Bracket that holds a camera beside a pan-tilt head. Datum: where pan and tilt axes cross; x right, z up, in mm.

- Two legs, 25.4 wide (y), end at z 32.5; M3 threads in their tops at x ±27.4, y ±6.3. The screw heads must not stand proud.
- A washer on the tilt shaft's end offers a flat face at x −36.7, y 0, z 0, with an M3 screw through it. It can prop the arm.
- Camera: up to 5.44 kg and 100 wide, to the left, on a 1/4-20 screw. Its base sits about 25 below the tilt axis. Smaller cameras need other positions.
- Everything within 200 of the pan axis, and within 44 of the tilt axis, measured square to it: the fixed housing below begins at 44.4.
- The camera must not visibly droop.
- Outdoors, −20 to +60 °C. Cost matters.
- 300 a year.

A milled arm would turn most of a large billet into chips, so I cut one blank from 2.5 mm S355, bend it, then phosphate and powder-coat it.

The top lies on the legs under countersunk screws, the web drops past the washer, and the shelf runs out at z −24.8 to x −173.5. Five 6.7 mm holes at 19.05 mm pitch give the positions. On the middle one, at x −122.8, a 100 mm camera clears the gussets and ends at the shelf's tip.

Flat, the shelf would tilt by 53.4 × 85² / (2 × 205,000 × 49.5) = 0.019 rad, over 1°. Ribs folded down 13 mm along both edges make it more than thirty times stiffer. Two gussets from the web are butt-welded to them.

The web is narrowest above the gussets, at 26 mm. Without help from the washer it would see 4,530 / 27 = 167 MPa, under half of yield. Its relief corners are rounded.

The part in CadQuery (millimetres):

```python
"""Side arm. One sheet: top, web with two gussets, and shelf with two ribs."""

import cadquery as cq

BOTH = (-1, 1)
CORNERS = [(a, b) for a in BOTH for b in BOTH]
QUARTER = 6.35  # 1/4-20 UNC
CLEARANCE = {2: 2.2, 2.5: 2.9, 3: 3.4, 5: 5.2, QUARTER: 6.7}
LEG_SPAN = 64.3
LEG_T = 9.5
LEG_UP = 32.5
LEG_X = LEG_SPAN / 2 - LEG_T
ARM_SCREW_Y = 6.3
PRELOAD_HOLE = 4
ARM_T, ARM_R, ARM_W, ARM_END, ARM_CORNER, WEB_X, SHELF_Z, SHELF_END = 2.5, 2.5, 38, 31.6, 3, -36.7, -24.8, -173.5
NECK_W, NECK_R, GUSSET_TOP, GUSSET_TOE, GUSSET_TOE_Z, GUSSET_CROWN = 26, 0.9, 16, -63, -23, -42
SEAM_Z, SEAM_GAP, RIB_BOTTOM, RIB_ROOT, RIB_NOSE_R, RELIEF_W = -26.7, 0.3, -38.2, -45, 7.5, 2.5
SHELF_HOLES = [-84.7 - 19.05 * k for k in range(5)]  # for 1/4-20 camera screws
ARM_SCREWS, ARM_SINK = [(a * (LEG_X + LEG_T / 2), b * ARM_SCREW_Y) for a, b in CORNERS], 6.8
ARM_OUT = ARM_R + ARM_T
ARM_TOP, WEB_OUT, ARM_FLAT = LEG_UP + ARM_T, WEB_X - ARM_T, ARM_W / 2 - ARM_OUT
GUSSET_FOOT, RIB_START = SHELF_Z + ARM_R + RELIEF_W / 2, GUSSET_TOE - 1
GUSSET = [(WEB_X - ARM_OUT, GUSSET_TOP), (GUSSET_CROWN, GUSSET_TOP), (GUSSET_TOE, GUSSET_TOE_Z, 3), (GUSSET_TOE + 1.5, SEAM_Z),
          (RIB_ROOT, SEAM_Z), (RIB_ROOT, GUSSET_FOOT), (WEB_X - ARM_OUT, GUSSET_FOOT)]
RIB = [(SHELF_END, SHELF_Z - ARM_OUT), (SHELF_END, RIB_BOTTOM, RIB_NOSE_R), (RIB_ROOT, RIB_BOTTOM, ARM_CORNER), (RIB_ROOT, SEAM_Z - SEAM_GAP),
       (RIB_START + RELIEF_W, SEAM_Z - SEAM_GAP), (RIB_START + RELIEF_W, SHELF_Z - ARM_OUT), (RIB_START, SHELF_Z - ARM_OUT)]
WAIST = [(ARM_W / 2, ARM_TOP - ARM_OUT), (NECK_W / 2, GUSSET_TOP + RELIEF_W / 2, NECK_R), (NECK_W / 2, GUSSET_TOP, NECK_R)]


def outline(corners):
    """A sketch of one outline; a corner's third number is its fillet radius."""
    points = [c[:2] for c in corners]
    sketch = cq.Sketch().polygon([*points, points[0]])
    for u, v, *r in corners:
        if r:
            sketch = sketch.reset().vertices(cq.selectors.NearestToPointSelector((u, v, 0))).fillet(r[0])
    return sketch.reset()


# Each gusset is butt-welded to its rib; the seam is drawn without its bead
side = [(ARM_END, ARM_TOP), (WEB_OUT, ARM_TOP, ARM_OUT), (WEB_OUT, SHELF_Z, ARM_R), (SHELF_END, SHELF_Z),
        (SHELF_END, SHELF_Z - ARM_T), (WEB_X, SHELF_Z - ARM_T, ARM_OUT), (WEB_X, LEG_UP, ARM_R), (ARM_END, LEG_UP)]
waist = [*WAIST, (ARM_FLAT, GUSSET_TOP), (ARM_FLAT, RIB_BOTTOM), (ARM_W / 2, RIB_BOTTOM)]
bend = (
    cq.Sketch()
    .circle(ARM_OUT)
    .circle(ARM_R, mode="s")
    .push([(ARM_OUT / 2, ARM_OUT / 2)])
    .rect(ARM_OUT, ARM_OUT, mode="i")
    .reset()
)

# One half, then its mirror image
edge_plane = cq.Workplane("XZ", origin=(0, ARM_W / 2, 0))
arm = (
    cq.Workplane("XZ", origin=(0, ARM_W / 2, 0))
    .placeSketch(outline(side))
    .extrude(ARM_W / 2)
    .edges("|Z and >X and >Y")
    .fillet(ARM_CORNER)
)
arm = arm.cut(
    cq.Workplane("YZ", origin=(SHELF_END, 0, 0)).placeSketch(outline(waist)).extrude(WEB_X - SHELF_END)
)
arm = arm.union(
    cq.Workplane("XY", origin=(WEB_X - ARM_OUT, ARM_FLAT, GUSSET_FOOT))
    .placeSketch(bend)
    .extrude(GUSSET_TOP - GUSSET_FOOT)
)
arm = arm.union(
    cq.Workplane("YZ", origin=(SHELF_END, ARM_FLAT, SHELF_Z - ARM_OUT))
    .placeSketch(bend)
    .extrude(RIB_START - SHELF_END)
)
for flange in (GUSSET, RIB):
    arm = arm.union(
        cq.Workplane("XZ", origin=(0, ARM_W / 2, 0)).placeSketch(outline(flange)).extrude(ARM_T)
    )
arm = arm.mirror("XZ", union=True)

arm = (
    arm.copyWorkplane(cq.Workplane("YZ", origin=(WEB_X, 0, 0)))
    .pushPoints([(0, 0)])
    .hole(PRELOAD_HOLE, ARM_T)
    .copyWorkplane(cq.Workplane("XY", origin=(0, 0, ARM_TOP)))
    .pushPoints([(0, 0)])
    .hole(CLEARANCE[QUARTER], ARM_T)
    .copyWorkplane(cq.Workplane("XY", origin=(0, 0, SHELF_Z)))
    .pushPoints([(x, 0) for x in SHELF_HOLES])
    .hole(CLEARANCE[QUARTER], ARM_T)
    .copyWorkplane(cq.Workplane("XY", origin=(0, 0, ARM_TOP)))
    .pushPoints(ARM_SCREWS)
    .cskHole(CLEARANCE[3], ARM_SINK, 90, ARM_T)
)

result = arm
```
